- Inner chassis of an egg-shaped toy; joins both shells and holds the heavy parts. 100,000 a year.
- Datum: egg's axis, z up, front −y, mm.
- Upper shell bosses, 5.2 across: (±31.5, ±11), ends z 85. Lower shell towers: (±27.5, ±17.25), seats z 31. Screws are driven from below.
- Main board hangs below: top face z 41.1, holes (±22.5, −24), (±22.5, 26.5). Plugs on its top must be reachable: they stand up to z 49.7, between x ±10.7 and ±24.2, y −18.7 and −4. Three have ribbons, which fold fore and aft above the deck.
- Speaker box, 44 g driver: ears at (±25, 20, 60); its front is at y 3, its underside at z 48.8, and at z 47.5 at its rear rim.
- Cell, 18.5 x 69, along x at z 26; hold it down through 2 mm foam.
- Key board's underside: z 98.8; 50 N may come down on the axis.
- Face's back: 4.85 under the egg's skin; it needs support at x ±7, up to z 70.5, for part of a 110 N push.
- Radius inside the shell at z 45: 45; an upright rib at −x reaches in to 43.9.
- Falls of 0.8 m.

Everything heavy meets here, so I use one ribbed ABS moulding instead of several brackets. A deck 1.8 mm thick with a raised rim lies at z 45. Posts, ribs and legs all run up or down from it, so a two-plate mould makes them.

Four hollow posts rise to the upper shell. Their 5.3 mm wells let screws and driver in from below, and a funnel on each post finds the shell's boss. Four legs with 2.1 mm pilot holes go down to the lower shell's towers.

Webs join the posts front to back, and a bulkhead joins the webs. It carries a T-shaped pillar that ends 0.1 mm under the key board: 50 N on 20 mm² is 2.5 MPa at its top. Two props run forward from the bulkhead and stop 0.05 mm behind the face, to take a push on it. The funnels leave 0.15 mm of play, so a prop may touch the face unpushed, or stand up to 0.2 mm off and work only once the face has given that much.

Ribs under the speaker's ears brace it in a fall. Fingers below the deck hold the cell through its pads. Two L-shaped windows let a finger reach the board's plugs.

The model, in CadQuery:

```python
"""Carrier."""

from math import radians, tan
import cadquery as cq

R = 47.5
DRAFT = 0.7
BAND_Z1 = 42
CROWN_Z = 117.8
DOME = [(R, BAND_Z1), (47.2, 66), (44.5, 85), (40.7, 115.6), (16, CROWN_Z), (0, CROWN_Z)]
FOOT_PITCH = 34.5
MASK_BACK = 4.85
PROP_X, PROP_T, PROP_Z, PROP_GAP = 7, 1.3, 70.5, 0.05  # the carrier's props behind the mask's chin
KEY_BOARD_Z = 100
CUP_SCREWS = [(-25, 20), (25, 20)]
EAR_Z = 60
DECK_Z, DECK_T, DECK_R = 45, 1.8, 43.5
POSTS, POST_Z = [(i * 31.5, j * 11) for i in (1, -1) for j in (1, -1)], 85
BULKHEAD_Y, BULKHEAD_Z, PILLAR_TOP, PILLAR_FOOT, PILLAR_GAP = 1, 65, (11, 6.5), (30, 14), 0.1  # the pillar's width and depth, under the talk key
PLUG_WINDOWS = [((17.1, -11.2), (17, 20)), ((13.9, -21), (10.6, 12))]  # centre and size, on each side; a finger reaches the latches
SADDLE_X = 27.5
TOWERS = [(i * SADDLE_X, j * FOOT_PITCH / 2) for i in (1, -1) for j in (1, -1)]
TOWER_Z, TOWER_D, WELL_D, FLOOR, PILOT_DEEP = 31, 7.8, 5.3, 2, 1.2
BIG_BOSS, BIG_PILOT, BIG_CLEAR = 5.2, 2.1, 2.9  # for 2.6 x 8 screws
BOSS = 4.4
PILOT = 1.6
RIB = 1.2
BOARD_T, MAIN_T = 1.2, 1.6
MAIN_Z = 39.5
MAIN_SCREWS = [(i * 22.5, y) for i in (1, -1) for y in (-24, 26.5)]
CELL_D = 18.5
CELL_Z = 26
CELL_PAD = (6, 8, 2)
CELL_PAD_X = 29.2
CELL_SEAT = CELL_D / 2 + 0.7 * CELL_PAD[2]  # from the cell's axis to the seats of its pads


def egg(depth):
    """All of the dome that lies deeper than this. It runs on past the waist."""
    curve = cq.Edge.makeBezier([cq.Vector(x, z) for x, z in DOME])
    points = []
    for k in range(25):
        along = curve.tangentAt(k / 24)
        points.append(curve.positionAt(k / 24) + cq.Vector(-along.y, along.x) * depth)
    level = BAND_Z1 - 1 - depth
    return (
        cq.Workplane("XZ")
        .spline(points, tangents=[curve.tangentAt(0), curve.tangentAt(1)])
        .lineTo(0, level)
        .lineTo(points[0].x, level)
        .close()
        .revolve(360, (0, 0, 0), (0, 1, 0))
    )


def boss(d, tip, root):
    """A drafted boss or core pin along z: d across at its tip, wider at its root."""
    way = 1 if root > tip else -1
    long = abs(root - tip)
    return cq.Solid.makeCone(d / 2, d / 2 + long * tan(radians(DRAFT)), long, cq.Vector(0, 0, tip), cq.Vector(0, 0, way))


def pilot(d, mouth, floor):
    """The core pin of a screw's pilot hole: d across at its mouth."""
    return boss(d - 2 * abs(floor - mouth) * tan(radians(DRAFT)), floor, mouth + (1 if mouth > floor else -1))


def seat(floor):
    """The funnel on a post that finds and locates the boss above it."""
    return cq.Solid.makeCone(BIG_BOSS / 2 + 0.15, BIG_BOSS / 2 + 0.65, 2, cq.Vector(0, 0, floor))


def rib(long, wide, tip, root, at=cq.Plane.XY()):
    """A drafted rib along z: long by wide at its tip."""
    more = 2 * abs(root - tip) * tan(radians(DRAFT))
    return (
        cq.Workplane(at)
        .workplane(offset=tip)
        .rect(long, wide)
        .workplane(offset=root - tip)
        .rect(long + more, wide + more)
        .loft()
        .val()
    )


def spread(points, shape):
    """A copy of the shape at each point."""
    return cq.Workplane("XY").pushPoints(points).eachpoint(lambda loc: shape.moved(loc))


def cell_bay():
    """The room that the cell and its pads take out of the fingers"""
    plane = cq.Workplane("YZ", origin=(0, 0, CELL_Z))
    pads = plane.rect(CELL_PAD[1] + 0.4, 2 * CELL_SEAT).extrude(SADDLE_X + 2, both=True)
    return plane.circle(CELL_D / 2 + 0.3).extrude(SADDLE_X + 2, both=True).union(pads)


top = DECK_Z + DECK_T
carrier = cq.Workplane(obj=boss(2 * DECK_R, top + 2.4, DECK_Z)).cut(cq.Workplane(obj=boss(2 * (DECK_R - 1.5), top, top + 4)))

# webs tie the front posts to the rear ones
carrier = carrier.union(spread([(-POSTS[0][0], 0), (POSTS[0][0], 0)], rib(RIB, 2 * POSTS[0][1], BULKHEAD_Z, top)))

# hollow posts up to the upper shell's bosses
carrier = (
    carrier.union(spread(POSTS, boss(TOWER_D, POST_Z + PILOT_DEEP, DECK_Z)))
    .cut(spread(POSTS, seat(POST_Z)))
    .cut(spread(POSTS, boss(WELL_D, POST_Z - FLOOR, DECK_Z - 1)))
    .cut(cq.Workplane("XY").pushPoints(POSTS).circle(BIG_CLEAR / 2).extrude(POST_Z + 0.5))
)

# legs down to the lower shell's towers
carrier = carrier.union(spread(TOWERS, boss(BIG_BOSS, TOWER_Z, DECK_Z))).cut(spread(TOWERS, pilot(BIG_PILOT, TOWER_Z, DECK_Z)))

carrier = carrier.union(spread(MAIN_SCREWS, boss(BOSS, MAIN_Z + MAIN_T, DECK_Z))).cut(
    spread(MAIN_SCREWS, pilot(PILOT, MAIN_Z + MAIN_T, top + 0.1))
)

# gussets hold the loudspeaker in a fall
for (x, y), post in zip(CUP_SCREWS, (POSTS[2], POSTS[0])):
    screw, post = cq.Vector(x, y), cq.Vector(*post)
    carrier = carrier.union(spread([(x, y - 2)], rib(RIB, 22, EAR_Z - 1, top)))
    carrier = carrier.union(
        cq.Workplane(obj=rib(5.6, RIB, EAR_Z - 1, top, cq.Plane(screw * 0.56 + post * 0.44, post - screw, (0, 0, 1))))
    )

# a bulkhead from web to web carries the pillar
carrier = carrier.union(spread([(0, BULKHEAD_Y)], rib(2 * POSTS[0][0], RIB, BULKHEAD_Z, top)))

# the pillar, a T, stands under the key board and takes a blow on the crown
pillar = cq.Workplane("XY", origin=(0, BULKHEAD_Y, top))
pillar_height = KEY_BOARD_Z - BOARD_T - PILLAR_GAP - top
carrier = carrier.union(
    pillar.rect(PILLAR_FOOT[0], RIB + 0.95).workplane(offset=pillar_height).rect(PILLAR_TOP[0], RIB).loft()
)
carrier = carrier.union(
    cq.Workplane("XY", origin=(0, BULKHEAD_Y, top))
    .moveTo(0, -PILLAR_FOOT[1] / 2)
    .rect(RIB + 0.95, PILLAR_FOOT[1])
    .workplane(offset=pillar_height)
    .moveTo(0, -PILLAR_TOP[1] / 2)
    .rect(RIB, PILLAR_TOP[1])
    .loft()
)

# props take a push on the visor to the bulkhead, and wall in the ribbons' folds
room = egg(MASK_BACK + PROP_GAP)
for x in (-PROP_X, PROP_X):
    carrier = carrier.union(spread([(x, BULKHEAD_Y - R / 2)], rib(PROP_T, R, PROP_Z, top)).intersect(room))

carrier = carrier.union(spread(CUP_SCREWS, boss(BIG_BOSS, EAR_Z, top))).cut(spread(CUP_SCREWS, pilot(BIG_PILOT, EAR_Z, top)))

# lies just under the speaker cup
carrier = carrier.union(spread([(0, 7)], rib(2 * CUP_SCREWS[1][0], RIB, top + 1.9, top)))

# fingers that hold the cell down
carrier = carrier.union(spread([(-SADDLE_X, 0), (SADDLE_X, 0)], rib(RIB + 0.2, 14, CELL_Z + 6, DECK_Z)))
carrier = carrier.union(
    spread([(-CELL_PAD_X - 0.3, 0), (CELL_PAD_X + 0.3, 0)], rib(CELL_PAD[0], RIB, CELL_Z + CELL_SEAT, DECK_Z))
)
carrier = carrier.cut(cell_bay())

for (x, y), size in PLUG_WINDOWS:
    window = (
        cq.Workplane("XY", origin=(0, 0, DECK_Z))
        .box(*size, DECK_T, centered=(True, True, False))
        .edges("|Z")
        .fillet(2)
    )
    carrier = carrier.cut(spread([(-x, y), (x, y)], window.val()))

result = carrier
```
